A tracked crane's chassis has two upright side members, 206 mm apart inside. Design one that serves both sides; 40 a year.

Positions are (distance behind the slewing axis, height above ground), in mm.
- Carries a deck and a floor with their undersides at 335, back to 1,270.
- Twelve M16 bolt heads, 10 deep, hang under the deck on a 240 circle round the slewing axis.
- Four square tubes, 70 across, pass through at (-160, 190), (-60, 190), (190, 190) and (290, 190).
- A 60 mm cylinder sits at (25, 190) on the left and (105, 190) on the right. Two M10 screws, 46 above and below, hold it against 31 kN.
- Two 12 mm hoses pass near (355, 182) and need slack.
- A bumper tube, 80 high, meets the front end at (-445, 255).
- A power pack of about 400 kg sits near 900.
- Ground clearance 100; the tail clears a 15° ramp that starts at 456.
- A lashing point at the rear.

One flat profile can do all of this, so I laser it from S355 plate and weld it in. Both cylinder holes go into every plate; each side leaves one unused, and left and right become the same part.

Bending is light. Half the power pack, 200 kg at 0.55 m, gives 1.1 kN m at the hose slot, about 16 MPa at the lower edge of a plate 225 deep, less the slot's 70. The screws set the thickness: 12 mm gives the M10 threads 1.2 diameters, so no nuts are needed inside.

The tube windows are 70.4 across, which leaves 0.2 a side for welding. The narrowest web, between the rearmost tube window and the hose slot, is just under 8 mm; the tube welded into that window backs it.

The top edge drops to 318 around the slewing axis, because two of the bolt heads lie right over the plate. The underside runs at 110, then rises to 225 at 760 and 262 at the tail. The ramp needs 218 there. A 36 mm hole near the tail takes the lashing hook.

The part in FreeCAD (millimetres):

```python
"""Girder."""

import math

import FreeCAD as App
import Part
from FreeCAD import Vector

SIDES = (1, -1)  # left, right
WELD_PLAY = 0.4  # a cut window over the tube or boss that is welded into it
SLEEVE, SLEEVE_WALL, SLIDE_Z = 70, 4.5, 190
SLIDE_YS = {1: (-160, 190), -1: (-60, 290)}
GAUGE_RAM_Y, GAUGE_RAM_BOLTS = {1: 25, -1: 105}, 46
GAUGE_RAM_TUBE = 60
GIRDER_T = 12
NOSE_Y = -445
BUMPER = (50, 80, 5)
BUMPER_Z = 255
DECK_Z = 335
TRAVEL_WAY = (355, 182)


def outline(*corners):
    """Plate of the girder's thickness: a polygon in YZ; a corner (y, z, r) is rounded."""
    points, ends = [Vector(0, c[0], c[1]) for c in corners], []
    for k, p in enumerate(points):
        r = corners[k][2] if len(corners[k]) > 2 else 0
        a, b = (points[k - 1] - p).normalize(), (points[(k + 1) % len(points)] - p).normalize()
        half = math.acos(a.dot(b)) / 2
        ends.append((p + a * (r / math.tan(half)), p + (a + b).normalize() * (r / math.sin(half) - r), p + b * (r / math.tan(half))))
    return face_through(ends).extrude(Vector(GIRDER_T, 0, 0))


def face_through(ends):
    edges = []
    for k, (first, middle, last) in enumerate(ends):
        if (last - first).Length > 1e-6:
            edges.append(Part.Arc(first, middle, last).toShape())
        following = ends[(k + 1) % len(ends)][0]
        if (following - last).Length > 1e-6:
            edges.append(Part.LineSegment(last, following).toShape())
    return Part.Face(Part.Wire(edges))


def holes(d, *centres):
    """Cutters for round holes."""
    return [Part.makeCylinder(d / 2, GIRDER_T, Vector(0, y, z), Vector(1, 0, 0)) for y, z in centres]


def windows(w, h, r, *centres):
    """Cutters for rectangular windows with rounded corners."""
    return [outline((y - w / 2, z - h / 2, r), (y + w / 2, z - h / 2, r), (y + w / 2, z + h / 2, r), (y - w / 2, z + h / 2, r))
            for y, z in centres]


def slots(length, width, *centres):
    """Cutters for upright round-ended slots."""
    return windows(width, length, width / 2, *centres)


def tube_window(w, h, wall, *centres):
    """Cutters for the windows of a hollow section that is welded in."""
    return windows(w + WELD_PLAY, h + WELD_PLAY, 2 * wall, *centres)


nose_top = BUMPER_Z + BUMPER[1] / 2
girder = outline((NOSE_Y, 215), (-370, 110, 30), (560, 110, 60), (760, 225, 60), (1270, 262, 20), (1270, DECK_Z), (165, DECK_Z), (150, 318, 10), (-150, 318, 10),
                 (-165, DECK_Z), (-400, DECK_Z), (-400, nose_top), (NOSE_Y, nose_top))
cutters = tube_window(SLEEVE, SLEEVE, SLEEVE_WALL, *[(y, SLIDE_Z) for s in SIDES for y in SLIDE_YS[s]])
cutters += holes(GAUGE_RAM_TUBE + 2, *[(y, SLIDE_Z) for y in GAUGE_RAM_Y.values()])
cutters += holes(10, *[(y, SLIDE_Z + s * GAUGE_RAM_BOLTS) for y in GAUGE_RAM_Y.values() for s in SIDES])
cutters += slots(70, 44, TRAVEL_WAY)  # travel hoses
cutters += holes(36, (1225, 296))  # rear lashing eye

result = girder.cut(cutters)
Part.show(result)
```
